- A rotary union brings vacuum and four circuits into a robot's hollow motor shaft. This part makes the union's rotor turn with the shaft.
- Datum: the shaft's lower end. Its bore is 34 mm and plain.
- The rotor is 24 mm round with two flats 20 mm apart, which reach from 31.2 to 43 mm above the datum.
- The union's standing body, 32 mm in diameter, ends 31 mm above the datum and must not be touched.
- The union has its own bearings and is screwed to the motor's housing, so its axis may lie off the shaft's, by up to 0.45 mm within the play of its screws.
- It is pushed in from below after this part is in place, and must draw out again the same way.
- Load: the friction of one seal and four slip rings, and the twist of a thin hose and wires. Endless turning, up to 240 degrees a second. A degree or two of lost motion does no harm.
- Cleanroom air, 15 to 35 °C; 300 needed yearly.

The rotor has to be turned but not held, because its own bearings already locate it. A plain ring with a flatted hole does that. The hole is 24.2 mm round and 20.2 mm across its flats, so the rotor has 0.1 mm all round for run-out. The union's screws leave it more play than that, so they are tightened only after a full turn of the shaft by hand has brought the rotor to the middle. The 0.1 mm at the flats costs about 1.1 degrees of lost motion each way, which hose and wires do not notice. The union also slides in and out from below, with no screw to reach inside the shaft.

The ring is 33.94 mm in diameter and is bonded into the 34 mm bore. Screws would need holes through the motor's shaft, and so small a torque does not call for them.

At 6 mm thick it sits in the middle of the rotor's 11.8 mm flats, with about 3 mm to spare at each end. That also keeps it 3 mm above the standing body.

It is turned from 6061 bar, and the flatted hole is milled. No cutter can leave sharp corners in it: a 6 mm one alone would round them so far that the rotor's corners foul by 0.05 mm. So a 3 mm hole is drilled at each corner first, and takes in all of the rounding. Opening the hole's round to 26 mm would clear the rotor's corners too, but it would leave the rotor 1 mm of play along the flats, and turning the shaft would then carry it round off the middle instead of centring it. Both rims have 0.4 mm chamfers to lead it into the bore.

The model, in FreeCAD:

```python
"""Union driver. Turns the union's rotor by its flats, with play for run-out.

Heights run from the ring's underside, which sits 34 mm above the shaft's lower end.
"""

import math

import FreeCAD as App
import Part
from FreeCAD import Vector

BOND = 0.06
LEAD_IN = 0.4
ROTOR_BORE = 34
UNION_ROTOR_D = 24
UNION_FLATS = 20
DRIVER_T = 6
CORNER_HOLE = 3  # drilled at the flats' ends, where a 6 mm cutter's rounding would foul the rotor


def break_rims(part, rims, size=LEAD_IN):
    """Chamfers the round edges about an upright axis that are given as (diameter, height)."""
    rounds = [e for e in part.Edges if isinstance(e.Curve, Part.Circle)]
    edges = [e for e in rounds for d, z in rims
             if abs(2 * e.Curve.Radius - d) < 0.15 and (e.Curve.Center - Vector(0, 0, z)).Length < 0.01]
    return part.makeChamfer(size, edges)


def union_flats(play):
    r = (UNION_ROTOR_D + play) / 2
    y = (UNION_FLATS + play) / 2
    x = math.sqrt(r**2 - y**2)
    return Part.Face(Part.Wire([
        Part.LineSegment(Vector(-x, -y, 0), Vector(x, -y, 0)).toShape(),
        Part.Arc(Vector(x, -y, 0), Vector(r, 0, 0), Vector(x, y, 0)).toShape(),
        Part.LineSegment(Vector(x, y, 0), Vector(-x, y, 0)).toShape(),
        Part.Arc(Vector(-x, y, 0), Vector(-r, 0, 0), Vector(-x, -y, 0)).toShape(),
    ]))


driver = Part.makeCylinder((ROTOR_BORE - BOND) / 2, DRIVER_T)
driver = break_rims(driver, [(ROTOR_BORE, 0), (ROTOR_BORE, DRIVER_T)])
flats = union_flats(0.2)
driver = driver.cut(flats.extrude(Vector(0, 0, DRIVER_T)))
for corner in flats.Vertexes:
    driver = driver.cut(Part.makeCylinder(CORNER_HOLE / 2, DRIVER_T, corner.Point))

result = driver
Part.show(result)
```
